An operator opens and carries a sewing machine's bobbin case by a small lever on its closed end. Datum: pin axis and channel floor (z = 0); sizes in mm.

- The lever turns in two blind body seats, x 5.79 to 6.79, 5.0 across, 0.85 deep, with a 3.4 wide window between them, open to x 7.99.
- Above them lies a slide, 0.8 thick, with a 3.4 wide slot ending at x 6.51. Lifting the lever must push that end at least 1.0 toward +x, against up to 10 N, with 3 N at the fingertip.
- For fitting, a 5.1 × 1.5 keyhole in the slide comes over the seats.
- A 3.97 pin rises to z 1.5 on the axis.
- The channel is 7.3 wide at its mouth; the case's radius is 11.3 and its crown is at z 2.0. Thread sweeps across and must not catch.
- The lever needs its own open stop, good for 10 N at the tip.
- Yearly need: 100,000, in oil mist.

The seats lie under the slide, so the slide itself can trap the lever and no hinge pin is needed. A 0.6 mm C45 strip is blanked and bent in a progressive die: a flat plate, a heel turned down 90°, and two ears 4.7 mm across. Opened 70 degrees, the heel pushes the slide 1.2 mm.

The plate is 7.0 mm wide, with a 4.9 × 4.5 mm window round the pin. Its free end rises 6°, which leaves about 0.55 mm for a fingernail, yet it stays below the crown and inside the case's radius.

The plate runs 22° round the bend at full width. That end lands on the slide at 70 degrees, 1.5 mm beyond the ears. A 10 N pull then loads the ears with 10 × 16.7 / 1.5 = 110 N, so the strip is hardened through and the roots of heel and ears have R0.3. Their corners remain the point to test.

The part in FreeCAD (millimetres):

```python
"""Lever, closed. The origin is on the pin axis, at the plate's underside, 0.9 above the channel floor.

FLOOR_Z, LEVER_Z and PIVOT_Z are heights above the case's open rim.
"""

import FreeCAD as App
import Part
from FreeCAD import Vector
from math import asin, cos, radians, sin

EDGE_R = 0.15  # polished edges, over which the needle thread slips
FLOOR_Z = 10.7
SEAT_DEEP = 0.85
SLIDE_T = 0.8
LEVER_T, LEVER_W, LEVER_TIP = 0.6, 7.0, -10.5
SWEEP_R, SWEEP_CORNER, TIP_CORNER, END_CORNER = 9.3, 2.5, 0.6, 0.3
LIFT_X, LIFT_ANGLE, LIFT_R = -6.0, 6, 3.0
WINDOW_L, WINDOW_W, WINDOW_R = 4.9, 4.5, 0.45
HEEL_W, HEEL_X, HEEL_R = 2.8, 5.0, 0.91
END_ANGLE = 22  # the plate keeps its width so far round that bend; this end lands on the slide and stops the lever
EAR_SPAN = 4.7
ROOT_R = 0.3  # at the roots of heel and ears, which bear the lever's stop
LEVER_PLAY = 0.1
LEVER_Z = FLOOR_Z + SLIDE_T + LEVER_PLAY
PIVOT_Z = FLOOR_Z - SEAT_DEEP / 2
FAR = 30
TOL = 1e-4


def edges_along(shape, direction):
    """The straight edges parallel to direction, a unit vector."""
    return [
        e
        for e in shape.Edges
        if isinstance(e.Curve, Part.Line)
        and e.tangentAt(e.FirstParameter).cross(direction).Length < TOL
    ]


def edge_nearest(shape, point):
    """The edge whose middle is nearest to point."""
    return min(shape.Edges, key=lambda e: (e.CenterOfMass - point).Length)


def bent_strip(start_x, heading, straight, angle, radius, length, width):
    """A strip of plate: a straight, a bend to the right with that inner radius, and another straight.

    heading is 1 towards +x, -1 towards -x.
    """

    def at(along, up):
        return Vector(start_x + heading * along, width / 2, LEVER_T / 2 + heading * up)

    def on_bend(r, turn, along=0):
        a = radians(turn)
        return at(
            straight + r * sin(a) + along * cos(a),
            r * cos(a) - along * sin(a) - radius - LEVER_T / 2,
        )

    outer = radius + LEVER_T
    first = Part.makePolygon(
        [on_bend(radius, 0), at(0, -LEVER_T / 2), at(0, LEVER_T / 2), on_bend(outer, 0)]
    )
    outer_bend = Part.Arc(on_bend(outer, 0), on_bend(outer, angle / 2), on_bend(outer, angle))
    second = Part.makePolygon(
        [
            on_bend(outer, angle),
            on_bend(outer, angle, length),
            on_bend(radius, angle, length),
            on_bend(radius, angle),
        ]
    )
    inner_bend = Part.Arc(on_bend(radius, angle), on_bend(radius, angle / 2), on_bend(radius, 0))
    outline = Part.Wire(first.Edges + [outer_bend.toShape()] + second.Edges + [inner_bend.toShape()])
    return Part.Face(outline).extrude(Vector(0, -width, 0))


def lever_plan(end):
    """The lever's plate as far as end, without its heel."""
    half = LEVER_W / 2
    angle = asin(LEVER_W / SWEEP_R)

    def on_sweep(a):
        return Vector(LEVER_TIP + SWEEP_R * (1 - cos(a)), -half + SWEEP_R * sin(a), 0)

    window = Part.makeBox(
        WINDOW_L, WINDOW_W, FAR, Vector(-WINDOW_L / 2, -WINDOW_W / 2, -FAR / 2)
    )
    window = window.makeFillet(WINDOW_R, edges_along(window, Vector(0, 0, 1)))

    sweep = Part.Arc(on_sweep(0), on_sweep(angle / 2), on_sweep(angle))
    sides = Part.makePolygon(
        [on_sweep(angle), Vector(end, half, 0), Vector(end, -half, 0), on_sweep(0)]
    )
    plan = Part.Face(Part.Wire([sweep.toShape()] + sides.Edges)).extrude(Vector(0, 0, 2 * LEVER_W))
    plan.translate(Vector(0, 0, -LEVER_W))
    plan = plan.makeFillet(TIP_CORNER, [edge_nearest(plan, on_sweep(0))])
    plan = plan.makeFillet(SWEEP_CORNER, [edge_nearest(plan, on_sweep(angle))])
    return plan.cut(window)


drop, start_x = LEVER_Z - PIVOT_Z, HEEL_X - 1
ear_z = LEVER_T / 2 - drop
end_angle = radians(END_ANGLE)

# the space beside heel and ears, beyond the plate's end
beyond = Part.makeBox(FAR, 3 * FAR, 3 * FAR, Vector(0, -1.5 * FAR, -1.5 * FAR))
beyond.Placement = App.Placement(
    Vector(HEEL_X, 0, -HEEL_R), App.Rotation(Vector(0, 1, 0), END_ANGLE)
)
root_start = Vector(0, HEEL_W / 2, ear_z + ROOT_R)
root_mid = Vector(
    0,
    HEEL_W / 2 + ROOT_R * (1 - cos(radians(45))),
    ear_z + ROOT_R * (1 - sin(radians(45))),
)
root_end = Vector(0, HEEL_W / 2 + ROOT_R, ear_z)
root = Part.Arc(root_start, root_mid, root_end)
sides = Part.makePolygon(
    [
        root_end,
        Vector(0, EAR_SPAN / 2, ear_z),
        Vector(0, EAR_SPAN / 2, -FAR),
        Vector(0, FAR, -FAR),
        Vector(0, FAR, FAR),
        Vector(0, HEEL_W / 2, FAR),
        root_start,
    ]
)
beside = Part.Face(Part.Wire([root.toShape()] + sides.Edges)).extrude(Vector(FAR, 0, 0))
beside = beside.common(beyond)

# the plate's end and the heel, with its ears
across_end = Vector(sin(end_angle), 0, cos(end_angle))
heel = bent_strip(start_x, 1, 1, 90, HEEL_R, drop - HEEL_R + LEVER_T / 2, LEVER_W)
heel = heel.cut(beside).cut(beside.mirror(Vector(0, 0, 0), Vector(0, 1, 0)))
roots = [e for e in edges_along(heel, across_end) if abs(e.CenterOfMass.y) < LEVER_W / 2 - TOL]
heel = heel.makeFillet(ROOT_R, roots)
corners = [e for e in edges_along(heel, across_end) if abs(e.CenterOfMass.y) > LEVER_W / 2 - TOL]
heel = heel.makeFillet(END_CORNER, corners)

# the free end rises for a fingernail
lever = bent_strip(HEEL_X, -1, HEEL_X - LIFT_X, LIFT_ANGLE, LIFT_R, LEVER_W, 2 * LEVER_W)
lever = lever.common(lever_plan(start_x))
top_edges = [e for e in edges_along(lever, Vector(1, 0, 0)) if e.CenterOfMass.z > LEVER_T - TOL]
lever = lever.makeFillet(EDGE_R, top_edges)

result = lever.fuse(heel).removeSplitter()
Part.show(result)
```
